This body tilts ±120° in the forearm's fork and holds the motor that turns the tool. Datum: wrist centre, where the tilt axis crosses the tool axis.

Across the tilt axis, the fork's cheeks are 75 mm apart. Drive side: a gear ring 60 mm across with M3 holes on 54, over a 1 mm lid that lies 20.5 mm out, then a 62 × 6 bearing from 30 mm out. Other side: a 42 × 7 bearing, its outer face 36.5 mm out. A fixed 5 mm pin, on a 26 mm radius at 30° above the rearward line, reaches in there to limit the tilt. At zero tilt a gauge key lies across the gap on the drive side, in a 3 mm slot of the cheek whose floor is 37 mm above the centre.

Along the tool axis, the motor is 40 mm square from +40 to -15, then 30 mm round to -30. Its adapter needs a 54 mm pilot, a face at +42, seven M3 on 60 and a 3 mm clocking pin. Two leads, 3.2 and 3 mm thick, pass beside the motor. Its two plugs stand 6 mm out of its side toward the 42 mm bearing, within 15 mm of the tilt axis; their cables and the leads leave through that bearing.

Behind, keep within 58 mm of the centre. Peak tilt torque 29 N m; splashes. 300 a year.

Two crossing bores in a small body, with a motor in one of them, suit a casting: A356-T6, sand cast round one core and milled from three sides.

The body is a drum about 78 mm across and 73 mm wide, which leaves 1 mm to each cheek. A 68 mm round nose runs forward to the adapter's face. The motor pocket is a cored 43 mm square, 1.5 mm clear all round, with a 32 mm round tail for the encoder. At the pocket's corners the nose still has over 5 mm of wall, and 4 mm where four short notches cut into its rim.

All bearing and gear seats are bored from the two sides. Only six of the gear ring's eight holes get threads, since the other two lie over the motor.

For the tilt limit, a groove 6 mm wide and 5 mm deep runs through 240° at the pin's radius. Half a millimetre of play each side puts the stops at about ±121°.

Two 3.6 mm holes, slanted 19°, take the leads from the nose's face past the motor.

The part in FreeCAD (millimetres):

```python
"""Wrist housing.

The origin is the wrist centre. J6, the tool axis, points forward to -x; J5, the tilt axis, lies along y, with the drive side at -y.
"""

import math
import FreeCAD as App
import Part
from FreeCAD import Vector

TRAVEL_J5 = (-120, 120)
STOCK = 2
DRAFT = 1.2
LEAD_IN = 0.5
PLAY = 0.02  # added to the bore for the gear ring
THREAD_DEPTH = {3: 7, 4: 8.5, 8: 12}
MARK_WIDE = 3  # zero slots for the gauge key
DOWEL_SEAT = 2.97  # a diamond pin clocks a bolted joint that a pilot centres

UNIT_J5_OD, UNIT_J5_PCD, UNIT_J5_N, UNIT_J5_M, UNIT_J5_BACK = 60, 54, 8, 3, 21.5
UNIT_J6_PCD, UNIT_J6_N, UNIT_J6_M = 60, 12, 3
FORK_J5_HUB = 36.5
CABLE_FORK_J5_PCD = 52
SUPPORT_OD, SUPPORT_WIDE, SUPPORT_SHOULDER = 42, 7, 38
J5_BEARING_OD, J5_BEARING_AT = 62, 30
SEAT_PRESS = 0.01  # each bearing is tight on one ring only
GREASE_LID = 1
J5_STOP_ANGLE, J5_STOP_GROOVE, J5_STOP_DEEP = 30, 6, 5  # a pin in the cheek runs in a groove of the wrist
J5_MARK_Z, J5_MARK_LONG = 38.5, 7

WRIST_R, WRIST_NOSE, WRIST_FRONT = 38.5, 68, 42
WRIST_POCKET, WRIST_POCKET_END = 43, -17
WRIST_TAIL, WRIST_TAIL_END = 32, -31.5
WRIST_RECESS, WRIST_THREAD = 54, 10
NOTCH_COUNT, NOTCH_TURN, NOTCH_D, NOTCH_LONG = 4, 45, 3, 8
J6_MOTOR_AT = 40
J6_SHORT_ANGLES = (90, 180, 270)  # these screws hold the J6 drive together; the seven long ones hold it on the wrist
LEAD_HOLE_D, LEAD_HOLE_ANGLES, LEAD_HOLE_SLANT, LEAD_HOLE_LONG = 3.6, (30, -30), 19, 28
J6_DOWEL_ANGLE, J6_DOWEL_DEEP = 75, 5

SIDE = App.Placement(Vector(0, 0, 0), App.Rotation(Vector(1, 0, 0), 90))  # x along x, y along z, height along -y
HAND = App.Placement(Vector(0, 0, 0), App.Rotation(Vector(0, 1, 0), Vector(0, 0, -1), Vector(-1, 0, 0), "XYZ"))  # along J6, in the wrist
CENTRE = [Vector(0, 0, 0)]


def polar(r, angle):
    return Vector(r * math.cos(math.radians(angle)), r * math.sin(math.radians(angle)), 0)


def circle_of(pcd, count, start=0):
    return [polar(pcd / 2, start + k * 360 / count) for k in range(count)]


def slot(a, b, wide):
    along = (b - a).normalize() * (wide / 2)
    across = Vector(-along.y, along.x, 0)
    curves = [
        Part.LineSegment(a - across, b - across),
        Part.Arc(b - across, b + along, b + across),
        Part.LineSegment(b + across, a + across),
        Part.Arc(a + across, a - along, a - across),
    ]
    return Part.Face(Part.Wire([c.toShape() for c in curves]))


def curved_slot(r, angles, wide):
    start, end = angles
    middle = (start + end) / 2
    inner, outer = r - wide / 2, r + wide / 2
    curves = [
        Part.Arc(polar(outer, start), polar(outer, middle), polar(outer, end)),
        Part.Arc(polar(outer, end), polar(r, end) + polar(wide / 2, end + 90), polar(inner, end)),
        Part.Arc(polar(inner, end), polar(inner, middle), polar(inner, start)),
        Part.Arc(polar(inner, start), polar(r, start) + polar(wide / 2, start - 90), polar(outer, start)),
    ]
    return Part.Face(Part.Wire([c.toShape() for c in curves]))


def prism(face, plane, start, end):
    """Extrudes the sketch from one height over the plane to another."""
    low = App.Placement(Vector(0, 0, min(start, end)), App.Rotation())
    return face.extrude(Vector(0, 0, abs(end - start))).transformed((plane * low).toMatrix())


def holes(d, plane, start, end, at=CENTRE):
    low = Vector(0, 0, min(start, end))
    return [Part.makeCylinder(d / 2, abs(end - start), p + low).transformed(plane.toMatrix()) for p in at]


def seat(d, plane, mouth, floor):
    """A bore with its lead-in."""
    inward = Vector(0, 0, math.copysign(1, floor - mouth))
    lead_in = Part.makeCone(d / 2 + LEAD_IN, d / 2, LEAD_IN, Vector(0, 0, mouth), inward)
    return holes(d, plane, mouth, floor) + [lead_in.transformed(plane.toMatrix())]


LEADS_AT = [polar(UNIT_J6_PCD / 2, angle) for angle in LEAD_HOLE_ANGLES]  # the tool leads take the place of two of the J6 reducer's screws
LEAD_PLANES = [
    HAND * App.Placement(Vector(at.x, at.y, WRIST_FRONT), App.Rotation(Vector(1, 0, 0), -math.copysign(LEAD_HOLE_SLANT, at.y)))
    for at in LEADS_AT
]

WRIST_MARK = [Vector(0, J5_MARK_Z + z, 0) for z in (0, 4)]
J6_SHORT_SCREWS = [polar(UNIT_J6_PCD / 2, angle) for angle in J6_SHORT_ANGLES]
J6_LONG_SCREWS = [
    at for at in circle_of(UNIT_J6_PCD, UNIT_J6_N)
    if min(at.distanceToPoint(taken) for taken in J6_SHORT_SCREWS + LEADS_AT) > 1
]
J5_SPLINE_HOLES = circle_of(UNIT_J5_PCD, UNIT_J5_N, 180 / UNIT_J5_N)
J5_SPLINE_SCREWS = [p for p in J5_SPLINE_HOLES if p.x > 0 or abs(p.y) > WRIST_POCKET / 2]  # two holes lie over the J6 motor
J5_LEDGE = UNIT_J5_BACK - GREASE_LID
J5_GROOVE = [J5_STOP_ANGLE - end for end in TRAVEL_J5]
J6_DOWEL_AT = [polar(UNIT_J6_PCD / 2, J6_DOWEL_ANGLE)]
NOSE_NOTCH_ENDS = list(zip(*(circle_of(WRIST_NOSE + grow, NOTCH_COUNT, NOTCH_TURN) for grow in (4, 0))))


def wrist_skin():
    # the round body has draft both ways from the parting plane
    r = WRIST_R + 0.5
    r_end = r - hub * math.tan(math.radians(DRAFT))
    drive_half = Part.makeCone(r, r_end, hub).transformed(SIDE.toMatrix())
    support_half = Part.makeCone(r, r_end, hub, Vector(0, 0, 0), Vector(0, 1, 0))
    nose = holes(WRIST_NOSE, HAND, 0, WRIST_FRONT)[0]
    return drive_half.fuse(support_half).fuse(nose).removeSplitter()


def wrist_room():
    half, out = WRIST_POCKET / 2, hub + STOCK + 1
    pocket = Part.makeBox(WRIST_FRONT + 5 - WRIST_POCKET_END, WRIST_POCKET, WRIST_POCKET, Vector(-WRIST_FRONT - 5, -half, -half))
    pocket = pocket.makeFillet(5, [e for e in pocket.Edges if e.BoundBox.XLength > 1])
    tail = holes(WRIST_TAIL, HAND, WRIST_TAIL_END, WRIST_POCKET_END)[0]
    opening = holes(UNIT_J5_OD - 2 * STOCK, SIDE, half - 5, J5_LEDGE + STOCK)[0]
    opening = opening.common(Part.makeBox(WRIST_FRONT - WRIST_POCKET_END, out, WRIST_POCKET, Vector(-WRIST_FRONT, -out, -half)))
    shoulder = holes(SUPPORT_SHOULDER, SIDE, 2 - half, -out)[0]
    return pocket.fuse(tail).fuse(opening).fuse(shoulder).removeSplitter()


hub = FORK_J5_HUB
wrist = wrist_skin().cut(wrist_room())

for tool in seat(SUPPORT_OD - SEAT_PRESS, SIDE, -hub, SUPPORT_WIDE - hub):
    wrist = wrist.cut(tool)
for tool in seat(J5_BEARING_OD - SEAT_PRESS, SIDE, hub, J5_BEARING_AT):
    wrist = wrist.cut(tool)
wrist = wrist.cut(holes(UNIT_J5_OD + PLAY, SIDE, hub, J5_LEDGE)[0])
wrist = wrist.cut(holes(UNIT_J5_M, SIDE, J5_LEDGE, J5_LEDGE - THREAD_DEPTH[UNIT_J5_M], J5_SPLINE_SCREWS))
wrist = wrist.cut(prism(curved_slot(CABLE_FORK_J5_PCD / 2, J5_GROOVE[::-1], J5_STOP_GROOVE), SIDE, -hub, J5_STOP_DEEP - hub))
wrist = wrist.cut(prism(slot(*WRIST_MARK, MARK_WIDE), SIDE, hub, hub - J5_MARK_LONG))

wrist = wrist.cut(holes(WRIST_RECESS, HAND, WRIST_FRONT, J6_MOTOR_AT - 0.5)[0])
wrist = wrist.cut(holes(UNIT_J6_M, HAND, WRIST_FRONT, WRIST_FRONT - WRIST_THREAD, J6_LONG_SCREWS))
wrist = wrist.cut(holes(DOWEL_SEAT, HAND, WRIST_FRONT, WRIST_FRONT - J6_DOWEL_DEEP, J6_DOWEL_AT))
for ends in NOSE_NOTCH_ENDS:
    wrist = wrist.cut(prism(slot(*ends, NOTCH_D), HAND, WRIST_FRONT, WRIST_FRONT - NOTCH_LONG))
for plane in LEAD_PLANES:
    wrist = wrist.cut(holes(LEAD_HOLE_D, plane, 1, -LEAD_HOLE_LONG)[0])

result = wrist.removeSplitter()
Part.show(result)
```
